A white collar closes the gap round a robot's neck and holds its camera and microphone. 200 a year. Distances from the neck axis; heights from the floor.

- The neck, 177 across at its foot (1,415 up), turns inside it. A 52 mm flange on the neck's shaft must pass through.
- Four posts end at 1,410 with M4 threads, at 58 to each side, 24 ahead, and 52 to each side, 32 behind.
- Below lies the torso's top, arched in side view: radius 80 about a point 119 ahead, 1,293 up; then 355 about 12 behind, 1,051 up; then, from 58 behind, 95 about 39 behind, 1,310 up. Leave a small even gap.
- Camera, 11 × 20, on the centreline, and microphone, 8 × 20, 26 to the left: both look ahead at 1,392, fronts about 125 ahead.
- The nodding head comes down to 1,437.

It is wiped daily and carries only these two.

The collar has a visible outside, a deep well for the neck and a rib inside, all in a thin wall. Injection moulding in an aluminium tool gives both faces; I use ABS, 2.5 mm thick, painted.

The well is 91 mm in radius at its floor, about 2.5 mm clear of the neck, and the floor at 1,412.5 rests on the posts. A 70 mm hole passes the flange. In front, the well runs out in a V-shaped neckline.

The walls have 3° of draft. Round the well, inside corners are 1.25 mm and outside ones 3.75 mm, so the wall stays even round the bends. The lower edge follows the torso with a 1 mm gap, and the top stays at 1,434, under the head. At the back the edge is cut 1 mm outside the torso's 95 radius: one of 89 would run on smoothly from the 355, but the gap would grow to 3.5 mm at the very back. The 95 arc doesn't quite run on from the 355, so a short straight piece leads from one to the other, and between 32 and 58 behind the neck axis the gap reaches 1.3 mm.

Camera and microphone sit in holes through the front wall and a 1.3 mm rib behind it, which keeps them straight. The wall leans back and meets only their upper halves, so both are glued in. Their holes lie across the tool's opening, so they are drilled afterwards in a jig and the tool needs no slides.

CAD program (FreeCAD, mm):

```python
"""Collar. x runs to the robot's left, y to its back and z up from the floor; the neck axis stands at y = 145."""

import math
import FreeCAD as App
import Part
from FreeCAD import Vector

THIN = 2.5  # the collar's wall
LEAN, SCREEN_Y, SCREEN_Z = 9.4, -161, 600
FRONT_D = -9
BACK_D = 320
SEAM_D = 228  # the depth at which the torso's back begins, with a radius of its own
CHEST_S = 714
CHEST_R = 80
CHEST_TURN = 52
CROWN_R = 355
CROWN_TURN = 88
NECK_Y = 145
NECK_R = 88
NECK_GAP = 3
COLLAR_HALF, COLLAR_EDGE_R, COLLAR_DRAFT, COLLAR_GAP, WELL_Z = 133, 9, 3, 1, 1412.5
COLLAR_BROW, COLLAR_ARCS = (42, 1374), [(31, 35), (90, 82), (500, 99.5), (28, 0)]  # first centre (y, z); each radius, and the angle at which it hands over
NECKLINE_Y, NECKLINE_Z, NECKLINE_R, NECKLINE_SLOPE = 36, 1403, 6, 20  # the tip of the V, at its floor
WELL_DRAFT, WELL_KNEE_R, COLLAR_CORNER_R = 3, 20, THIN / 2  # the last: of each inside corner; its outside is one wall rounder
CAMERA_Z, CAMERA_D, MIC_X, MIC_D = 1392, 11, 26, 8


def sin(a):
    return math.sin(math.radians(a))


def cos(a):
    return math.cos(math.radians(a))


def tan(a):
    return math.tan(math.radians(a))


TORSO = App.Rotation(Vector(0, sin(LEAN), cos(LEAN)), Vector(0, cos(LEAN), -sin(LEAN)), Vector(-1, 0, 0), "ZXY")  # the torso's leaning side view: s up along the screen in its front, and the depth behind that screen's glass
SIDE = App.Rotation(Vector(0, 1, 0), Vector(0, 0, 1), Vector(1, 0, 0), "ZXY")  # the robot's side view: y to the right, z up


def belt(circles, inset=0.0):
    """The face inside a band laid anticlockwise round circles (x, y, r); a negative r is a hollow."""
    circles = [(Vector(x, y, 0), r - inset) for x, y, r in circles]
    normals = []
    for (a, p), (b, q) in zip(circles, circles[1:] + circles[:1]):
        gap = b - a
        share = (p - q) / gap.Length
        normals.append(math.atan2(gap.y, gap.x) - math.acos(round(share) if abs(share) > 1 - 1e-9 else share))
    on = lambda circle, angle: circle[0] + Vector(math.cos(angle), math.sin(angle), 0) * circle[1]
    edges = []
    for k, circle in enumerate(circles):
        start, way = normals[k - 1], math.copysign(1, circle[1])
        turn = way * (way * (normals[k] - start) % math.tau)
        edges.append(Part.Arc(*(on(circle, start + turn * f) for f in (0, 0.5, 1))).toShape())
        here, there = on(circle, normals[k]), on(circles[(k + 1) % len(circles)], normals[k])
        if (there - here).Length > 1e-4:
            edges.append(Part.LineSegment(here, there).toShape())
    return Part.Face(Part.Wire(edges))


def drafted(circles, inset, low, high, draft):
    """A belt outline, true at z = 0, drawn from low to high with its walls leaning in."""
    return Part.makeLoft([belt(circles, inset + z * tan(draft)).OuterWire.translated(Vector(0, 0, z)) for z in (low, high)], True, True)


def across(face, half):
    """A side view drawn out to both sides of the robot's middle."""
    return face.extrude(Vector(0, 0, 2 * half)).transformed(App.Placement(Vector(-half, 0, 0), SIDE).toMatrix())


def crossing(shape, a, b):
    """The edges of a shape along which the surfaces of a and b cross."""
    edges = []
    for e in shape.Edges:
        middle = Part.Vertex(e.valueAt((e.FirstParameter + e.LastParameter) / 2))
        if all(s.Shells[0].distToShape(middle)[0] < 0.01 for s in (a, b)):
            edges.append(e)
    return edges


CHEST = (CHEST_S, FRONT_D + CHEST_R, CHEST_R)
CROWN = (CHEST_S - (CROWN_R - CHEST_R) * sin(CHEST_TURN), CHEST[1] + (CROWN_R - CHEST_R) * cos(CHEST_TURN), CROWN_R)
NAPE_R = (BACK_D - SEAM_D) / (1 - cos(CROWN_TURN))  # the torso's 95
NAPE = (CROWN[0] + (CROWN_R - NAPE_R) * sin(CROWN_TURN), BACK_D - NAPE_R, NAPE_R)


def torso_top():
    """The torso's side view, grown by the gap and drawn right across, in the robot's axes."""
    face = belt([(500, FRONT_D + 20, 20), CHEST, CROWN, NAPE, (500, BACK_D - 20, 20)], -COLLAR_GAP)
    return face.extrude(Vector(0, 0, 800)).transformed(App.Placement(Vector(400, SCREEN_Y, SCREEN_Z), TORSO).toMatrix())


def collar_well(inset):
    """The well in which the neck turns: it runs out forward in the V of the neckline, where its floor drops."""
    outline = [(0, NECKLINE_Y + NECKLINE_R, NECKLINE_R), (0, NECK_Y, NECK_R + NECK_GAP)]
    knee_y, reach = NECKLINE_Y + (WELL_Z - NECKLINE_Z) / tan(NECKLINE_SLOPE), 200
    knee = (knee_y + WELL_KNEE_R * tan(NECKLINE_SLOPE / 2), WELL_Z - WELL_KNEE_R, WELL_KNEE_R)
    ground = belt([(knee[0] + reach, *knee[1:]), knee, (knee[0] - reach * cos(NECKLINE_SLOPE), knee[1] - reach * sin(NECKLINE_SLOPE), WELL_KNEE_R)], inset)
    well = drafted(outline, -inset, -20, 40, -WELL_DRAFT).translated(Vector(0, 0, WELL_Z))
    well = well.cut(across(ground, reach))
    # round the floor, but not the lines across it at the knee
    edges = [e for e in well.Edges if e.CenterOfMass.z < WELL_Z + 1 and e.BoundBox.YLength > 0.1]
    return well.makeFillet(COLLAR_CORNER_R + inset, edges)


def collar_form(inset):
    foot, head = 1330, 1450
    half = lambda z: COLLAR_HALF - inset + (1410 - z) * tan(COLLAR_DRAFT)
    arcs = [(*COLLAR_BROW, COLLAR_ARCS[0][0])]
    for (r, angle), (following, _) in zip(COLLAR_ARCS, COLLAR_ARCS[1:]):
        arcs.append((arcs[-1][0] + (following - r) * cos(angle), arcs[-1][1] - (following - r) * sin(angle), following))
    arcs = [(arcs[0][0] - 4, 1300, arcs[0][2]), *arcs, (arcs[-1][0] + 5, 1300, arcs[-1][2])]
    corners = [(-half(foot), foot), (half(foot), foot), (half(head), head), (-half(head), head)]
    front = Part.Face(Part.makePolygon([Vector(x, 400, z) for x, z in corners + corners[:1]]))
    form = across(belt(arcs[::-1], inset), 200).common(front.extrude(Vector(0, -800, 0)))
    flanks = [e for e in form.Edges if abs(e.CenterOfMass.x) > 100 and e.CenterOfMass.z > foot + 1]
    form = form.makeFillet(COLLAR_EDGE_R - inset, flanks)
    well = collar_well(inset)
    sunk = form.cut(well)
    return sunk.makeFillet(COLLAR_CORNER_R + THIN - inset, crossing(sunk, form, well))  # the well's rim


COLLAR_POSTS = [(x, NECK_Y + y) for x, y in ((-58, -24), (58, -24), (-52, 32), (52, 32))]
COLLAR_BORE, CAMERA_RIB_Y = 70, 30
EYELETS = [(0, CAMERA_D), (MIC_X, MIC_D)]


def collar_room():
    """The hollow under the collar, less the rib that carries camera and microphone."""
    form = collar_form(THIN)
    x, y, r = (MIC_X + 22) / 2, 1.3 / 2, 0.5
    corners = [(x - r, y - r, r), (r - x, y - r, r), (r - x, r - y, r), (x - r, r - y, r)]
    rib = drafted(corners, 0, 0, 28, -0.7).translated(Vector(MIC_X / 2 - 1, CAMERA_RIB_Y, 1382.5))
    room = form.cut(rib)
    return room.makeFillet(THIN / 4, crossing(room, form, rib))  # the rib's root


def collar_openings():
    floor = WELL_Z - THIN - 1
    return [Part.makeCylinder(COLLAR_BORE / 2, THIN + 2, Vector(0, NECK_Y, floor)),
            *(Part.makeCylinder(2.25, THIN + 2, Vector(x, y, floor)) for x, y in COLLAR_POSTS)]


collar = collar_form(0)
collar = collar.cut(collar_room())
collar = collar.cut([torso_top(), *collar_openings()])
for x, d in EYELETS:
    collar = collar.cut(Part.makeCylinder(d / 2, CAMERA_RIB_Y, Vector(x, 5, CAMERA_Z), Vector(0, 1, 0)))

result = collar
Part.show(result)
```
